One side of the robot's upper arm is open over a belt drive and needs a removable cover that keeps out dust and splashes.

Origin: elbow axis, in the plane of the cover's foot; x to the rear, z up. A rubber gasket lies beneath that plane. The arm's rim follows a 50 mm radius round the origin and a 45 mm radius round the motor axis at (20.3, -136). A hollow arc of 340 mm radius joins them in front, a full arc of 520 mm behind. M4 threads stand at (-40, -13), (-18, -130), (16, -174), (58, -129), (43.5, -7) and (4, 43).

The two pulleys, 55 mm across, reach 10.5 mm above the plane; the belt between them stays lower. The station allows 38 mm. Customers want two M4 threads, 25 mm apart, on the outside for hose clips. People bump into it. 300 a year.

The cover is a shallow dish with a curved outline, and people knock against it. Pressing or die casting would need a costly tool for 300 a year. Sand casting in A356 needs only a pattern, and it takes bosses where they are wanted.

The dish is 16 mm high with a 3.5 mm top, so its inside lies 12.5 mm above the foot, 2 mm over the pulleys. The outer edge is rounded to 14 mm, nearly the full height, so nothing catches on it. The sides have 1.2° of draft.

Six bosses stand inside over the arm's threads. Each is counterbored from outside down to 4 mm above the foot, so the screws stay short and their heads are sunk.

Between the pulleys two round bosses rise 3 mm from the top, with M4 threads 5 mm deep. The casting is 2.5 mm thicker inside beneath them, which leaves 4 mm of metal under the blind threads, so no water gets in. The total height is 19 mm. Only the rim is milled flat, for the gasket.

The part in FreeCAD (millimetres):

```python
"""Arm belt cover.

The origin lies in the plane of the foot, 275 mm below the elbow axis (J3); the outside faces -y.
"""

import math
import FreeCAD as App
import Part
from FreeCAD import Vector

ARM_LENGTH = 275
COVER_WALL = 3.5
DRAFT = 1.2
CLEAR = {3: 3.4, 4: 4.5, 5: 5.5, 8: 9}
COUNTERBORE = {3: 6, 4: 8, 5: 10}
MOUNT_BOSS = dict(d=13, high=3, m=4, depth=5, pitch=25, under=2.5)  # pairs on the covers, for a user's hose clips
HTD5 = dict(pitch=5, teeth=32)
BELT_J3 = dict(form=HTD5, teeth=87, driven=32, angle=-81.5)
ARM = dict(top_r=50, low_r=45, front_r=340, back_r=520, rim=72, face=88, edge=14, m=4, seat=4, boss=11)
ARM_SCREWS = [(-40, 262), (-18, 145), (16, 101), (58, 146), (43.5, 268), (4, 318)]
ARM_BOSSES = (7.5, 217)


def polar(r, angle, about=(0, 0)):
    return about[0] + r * math.cos(math.radians(angle)), about[1] + r * math.sin(math.radians(angle))


def discs(d, at, start, end, taper=0):
    """Round solids from one height over the rim to another, narrowing by the taper."""
    length = abs(end - start)
    along = Vector(0, start - end, 0)
    solids = []
    for x, z in at:
        base = Vector(x, -start, z)
        if taper:
            tip = d / 2 - length * math.tan(math.radians(taper))
            solids.append(Part.makeCone(d / 2, tip, length, base, along))
        else:
            solids.append(Part.makeCylinder(d / 2, length, base, along))
    return solids


def pitch_radius(form, teeth):
    return teeth * form["pitch"] / (2 * math.pi)


def centres(belt):
    """Distance between the pulleys of a belt."""
    form = belt["form"]
    big, small = pitch_radius(form, belt["driven"]), pitch_radius(form, form["teeth"])
    free = belt["teeth"] * form["pitch"] - math.pi * (big + small)
    return (free + math.sqrt(free ** 2 - 8 * (big - small) ** 2)) / 4


J3_AT = (0, ARM_LENGTH)
J3_MOTOR_AT = polar(centres(BELT_J3), BELT_J3["angle"], J3_AT)


def pair(at, pitch):
    return [(at[0] - pitch / 2, at[1]), (at[0] + pitch / 2, at[1])]


def arm_outline(grow=0, high=0):
    """The cheek round J3 and its motor: two circles, a hollow front and a full back."""
    top = Vector(J3_AT[0], -high, J3_AT[1])
    low = Vector(J3_MOTOR_AT[0], -high, J3_MOTOR_AT[1])
    span = (low - top).Length
    along = (low - top).normalize()
    ends = []
    for radius, sign in ((ARM["front_r"], 1), (ARM["back_r"], -1)):
        to_top, to_low = radius + sign * ARM["top_r"], radius + sign * ARM["low_r"]
        reach = (to_top ** 2 - to_low ** 2 + span ** 2) / (2 * span)
        centre = top + along * reach + Vector(along.z, 0, -along.x) * math.sqrt(to_top ** 2 - reach ** 2)
        ends.append([centre + (p - centre).normalize() * (radius - sign * grow) for p in (top, (top + low) * 0.5, low)])
    front, back = ends
    arcs = [
        Part.Arc(front[0], front[1], front[2]),
        Part.Arc(front[2], low + along * (ARM["low_r"] + grow), back[2]),
        Part.Arc(back[2], back[1], back[0]),
        Part.Arc(back[0], top - along * (ARM["top_r"] + grow), front[0]),
    ]
    return Part.Wire([arc.toShape() for arc in arcs])


def lid(grow, high, edge):
    inset = high * math.tan(math.radians(DRAFT))
    part = Part.makeLoft([arm_outline(grow), arm_outline(grow - inset, high)], True, True)
    return part.makeFillet(edge, [e for e in part.Edges if abs(e.CenterOfMass.y + high) < 0.01])


def cover_casting(dome, room, high, bosses):
    """The outside and the hollow of a cover, with its rim on the XZ plane."""
    posts = discs(ARM["boss"] + 1, ARM_SCREWS, high, -1, DRAFT)
    posts += discs(MOUNT_BOSS["d"] - 2, bosses, high, high - COVER_WALL - MOUNT_BOSS["under"], 5)
    hollow = room
    for post in posts:
        hollow = hollow.cut(post)
    skin = dome.multiFuse(discs(MOUNT_BOSS["d"] + 1.5, bosses, high - 1.5, high + MOUNT_BOSS["high"], 15))
    return skin.removeSplitter(), hollow


def make_arm_belt_cover():
    high = ARM["face"] - ARM["rim"]
    bosses = pair(ARM_BOSSES, MOUNT_BOSS["pitch"])
    dome = lid(0, high, ARM["edge"])
    room = lid(-COVER_WALL - 0.5, high - COVER_WALL, ARM["edge"] - COVER_WALL)
    skin, hollow = cover_casting(dome, room, high, bosses)
    cover = skin.cut(hollow)
    holes = discs(CLEAR[ARM["m"]], ARM_SCREWS, 0, high)
    holes += discs(COUNTERBORE[ARM["m"]], ARM_SCREWS, ARM["seat"], high + 1)
    top = high + MOUNT_BOSS["high"]
    holes += discs(MOUNT_BOSS["m"], bosses, top, top - MOUNT_BOSS["depth"])
    for hole in holes:
        cover = cover.cut(hole)
    return cover.removeSplitter()


result = make_arm_belt_cover()
Part.show(result)
```
